The rear of a classroom robot's body is open and needs a closure, 100 a year, that lets warm air out and holds the charging socket, into which students push a plug with up to 30 N. From the centre of the closure's inner face, with heights from the ground, the side walls are 154 mm apart, the body's floor is at 18 and the lid's underside at 86. Guides on both walls leave a 4.5 mm slot up to height 56, M3 nuts lie under upright seats at (±56, 6.5 inward, 24), and the socket has an M12 neck with flats 11 mm apart, placed at (−45, 50) seen from the robot's front with x to the right.

With guides on both sides, the simplest closure is a plate that drops in from above before the lid goes on. It is 153 × 67 × 4 mm, PETG, printed on its outer face. The guides take the plug's push and pull, so the screws only keep the plate down.

Two feet reach 11.5 mm inward to the screw seats. They are 3 mm thick, and 45° gussets on both edges tie them to the plate. Printed this way, the feet stand up from the bed and need no support.

The socket's hole has flats 11.3 mm apart, so the socket can't turn when its nut is tightened.

Thirteen slots, 14 × 3 mm at 6.7 mm pitch, sit high in the plate, where the warm air collects. Together they open about 520 mm².

The model, in CadQuery:

```python
"""Back panel."""

import cadquery as cq

SIDES = (-1, 1)
BODY_W = 160
TOP = 92
BELLY = 14
WALL, FLOOR = 3, 4
SEAM = 0.25
INNER = BODY_W / 2 - WALL
FLOOR_TOP = BELLY + FLOOR
RIB_T = 2
CLEAR = {2.5: 2.9, 3: 3.4}
BOSS_D = 10
GRIP = 3
LID_RIM = 6
LID_SEAT = TOP - LID_RIM
WALL_TOP = LID_SEAT - SEAM
VENT_PITCH = 6.7
VENT_LEAN = 24
FOOT_Z = FLOOR_TOP + 6
BACK_T = 4
BACK_Y = 180
BACK_SCREW = (56, 173.5)
BACK_FOOT = 11
BACK_VENTS = 13
JACK_AT = (-45, 50)
JACK_NECK = 12
JACK_FLATS = 11

# Panel
back = (
    cq.Workplane("XY", origin=(0, BACK_T / 2, FLOOR_TOP + 2 * SEAM))
    .rect(2 * (INNER - 2 * SEAM), BACK_T)
    .extrude(WALL_TOP - SEAM - (FLOOR_TOP + 2 * SEAM))
)

# Screw feet with a gusset along each side
reach = BACK_Y - BACK_SCREW[1] + BOSS_D / 2
feet = (
    cq.Workplane("XY", origin=(0, 0, FOOT_Z))
    .pushPoints([(s * BACK_SCREW[0], -reach / 2) for s in SIDES])
    .rect(BACK_FOOT, reach)
    .extrude(GRIP)
)
back = back.union(feet)
for s in SIDES:
    for t in SIDES:
        gusset = (
            cq.Workplane("YZ")
            .workplane(offset=s * BACK_SCREW[0] + t * (BACK_FOOT - RIB_T) / 2)
            .polyline([(-reach, FOOT_Z + GRIP), (0, FOOT_Z + GRIP), (0, FOOT_Z + GRIP + reach)])
            .close()
            .extrude(RIB_T / 2, both=True)
        )
        back = back.union(gusset)

screws = (
    cq.Workplane("XY", origin=(0, 0, FOOT_Z))
    .pushPoints([(s * BACK_SCREW[0], BACK_SCREW[1] - BACK_Y) for s in SIDES])
    .circle(CLEAR[3] / 2)
    .extrude(GRIP)
)
back = back.cut(screws)

# Leaning vents
vents = (
    cq.Workplane("XZ", origin=(0, 0, 72))
    .rarray(VENT_PITCH, 1, BACK_VENTS, 1)
    .slot2D(14, 3, 90 + VENT_LEAN)
    .extrude(-BACK_T)
)
back = back.cut(vents)

# Jack hole with two flats
jack_profile = (
    cq.Sketch()
    .circle(JACK_NECK / 2 + 0.15)
    .rect(2 * JACK_NECK, JACK_FLATS + 0.3, mode="i")
)
jack = (
    cq.Workplane("XZ", origin=(JACK_AT[0], 0, JACK_AT[1]))
    .placeSketch(jack_profile)
    .extrude(-BACK_T)
)
back = back.cut(jack)

result = back
```
